This arm links a rope drum to a hinge on a flying camera dolly. Origin: centre of the hinge eye. x runs along the rope, z along the hinge axis, y sideways.

- The rope, 4 mm thick, pulls 1.2 kN along x through the origin.
- Hinge: a fork with a 12.3 mm slot and cheeks of 12.5 mm radius. Two flanged bushes, 8 mm outside with 1 mm collars, go in the eye. The arm swings ±42°.
- Drum: axis along y at x = 68, z = 38, seated at y = -2. It has a spigot of 58.9 mm, 3 mm long, and eight M3 threads on a 65 mm circle. It has no flange on this side, and the rope's turns reach 40 mm from its axis.
- Rope clamp: a 24 mm square plate at x = 114, z = 76 on the same face, with four M4 screws on a 14 mm square.
- A safety rope passes through the drum's middle.
- Outdoors. 48 a year.

The drum lacks a flange on this side, so the arm supplies it: a disc of 84 mm, 6 mm thick, with a 59 mm hole that centres the drum and lets the safety rope through. The same plate runs on to a pad for the clamp, with M4 threads through its full 6 mm.

A 6 mm plate would lie wholly to one side of the rope's line. The neck is therefore 12 mm thick, from y = -8 to 4, and surrounds that line. It stops at a circle of 41 mm radius round the drum, 1 mm outside the rope's turns.

The eye is 10 mm high with an 8 mm radius and an 8 mm bore. Beside the bore, 2 × 4 × 10 = 80 mm² carries 1,200 N at 15 MPa. With bending I estimate up to 70 MPa in the neck, to be tested. 7075 yields near 500. Four 4.5 mm holes lighten the neck. The arm is milled from plate, tumbled and anodised.

The model, in CadQuery:

```python
"""Rope arm. The rope pulls along x, in line with the eye and tangent to the foot of its turns on the drum."""

import cadquery as cq

CLEAR = {2.5: 2.7, 3: 3.4, 4: 4.5, 5: 5.5, 6: 6.6, 8: 9}
LEAD_IN = 0.5
BUSH_D = 8
EYE_R, EYE_H, ARM_T, ARM_HOLES, ARM_HOLE_D = 8, 10, 6, (18, 25, 32, 39), 4.5
NECK_L, NECK_T, NECK_CLEAR = 58, 12, 82  # thick up to a circle round the rope's turns: under 70 MPa at full pull, a seventh of its yield
ROPE_D = 4
RING_X = 68
RING_D = 84
DRUM_D = 72
DRUM_PILOT, DRUM_SCREW_R, DRUM_SCREWS = 59, 32.5, 8
RING_Z = (DRUM_D + ROPE_D) / 2
GRIP_X = RING_X + 46
GRIP_Z = 2 * RING_Z
GRIP_W = 24
GRIP_SCREW = 7
ARM_FACE = ARM_T - EYE_R


def about(width, middle=0):
    return middle - width / 2, middle + width / 2


def arm_face(x=0, z=0):
    """A workplane on the arm's face: extrusions run into the plate."""
    return cq.Workplane("XZ", origin=(x, ARM_FACE, z))


def corner(x, z, thickness=ARM_T):
    return cq.selectors.NearestToPointSelector((x, ARM_FACE - thickness / 2, z))


def shank(thickness):
    points = [(0, -EYE_H / 2), (16, -EYE_H / 2), (RING_X, RING_Z - RING_D / 2), (RING_X, 14), (20, 9), (15, EYE_H / 2), (0, EYE_H / 2)]
    return (
        arm_face().polyline(points).close().extrude(thickness)
        .edges(corner(20, 9, thickness) + corner(15, EYE_H / 2, thickness)).fillet(4)
    )


(near, far), (low, high) = about(GRIP_W, GRIP_X), about(GRIP_W, GRIP_Z)

grip = (
    arm_face()
    .polyline([(RING_X - 10, RING_Z + RING_D / 2 - 4), (RING_X, low), (far, low), (far, high), (near, high)])
    .close()
    .extrude(ARM_T)
    .edges(">X and |Y").fillet(3)
    .edges(corner(near, high)).fillet(12)
)

plate = (
    shank(ARM_T)
    .union(arm_face(RING_X, RING_Z).circle(RING_D / 2).extrude(ARM_T))
    .union(grip)
    .edges(corner(RING_X - 32, 11) + corner(near, low)).fillet(3.5)
)

neck = (
    shank(ARM_T - NECK_T)
    .intersect(arm_face(NECK_L / 2).rect(NECK_L, RING_D).extrude(ARM_T - NECK_T))
    .cut(arm_face(RING_X, RING_Z).circle(NECK_CLEAR / 2).extrude(ARM_T - NECK_T))
)

eye = (
    cq.Workplane("XY").circle(EYE_R).extrude(EYE_H / 2, both=True)
    .union(cq.Workplane("XY").box(EYE_R + 4, 2 * EYE_R, EYE_H, centered=(False, True, True)))
)

arm_holes = (
    cq.Workplane("XZ", origin=(0, -EYE_R, 2))
    .pushPoints([(x, 0) for x in ARM_HOLES])
    .circle(ARM_HOLE_D / 2)
    .extrude(-NECK_T)
)
drum_screws = (
    arm_face(RING_X, RING_Z)
    .polarArray(DRUM_SCREW_R, 180 / DRUM_SCREWS, 360, DRUM_SCREWS)
    .circle(CLEAR[3] / 2)
    .extrude(ARM_T)
)
grip_screws = (
    arm_face(GRIP_X, GRIP_Z)
    .rarray(2 * GRIP_SCREW, 2 * GRIP_SCREW, 2, 2)
    .circle(4 / 2)
    .extrude(ARM_T)
)

result = (
    plate.union(neck)
    .cut(arm_holes)
    .union(eye)
    .cut(cq.Workplane("XY").circle(BUSH_D / 2).extrude(EYE_H / 2, both=True))
    .cut(arm_face(RING_X, RING_Z).circle(DRUM_PILOT / 2).extrude(ARM_T))
    .edges(cq.selectors.NearestToPointSelector((RING_X, ARM_FACE, RING_Z))).chamfer(LEAD_IN)
    .cut(drum_screws)
    .cut(grip_screws)
)
```
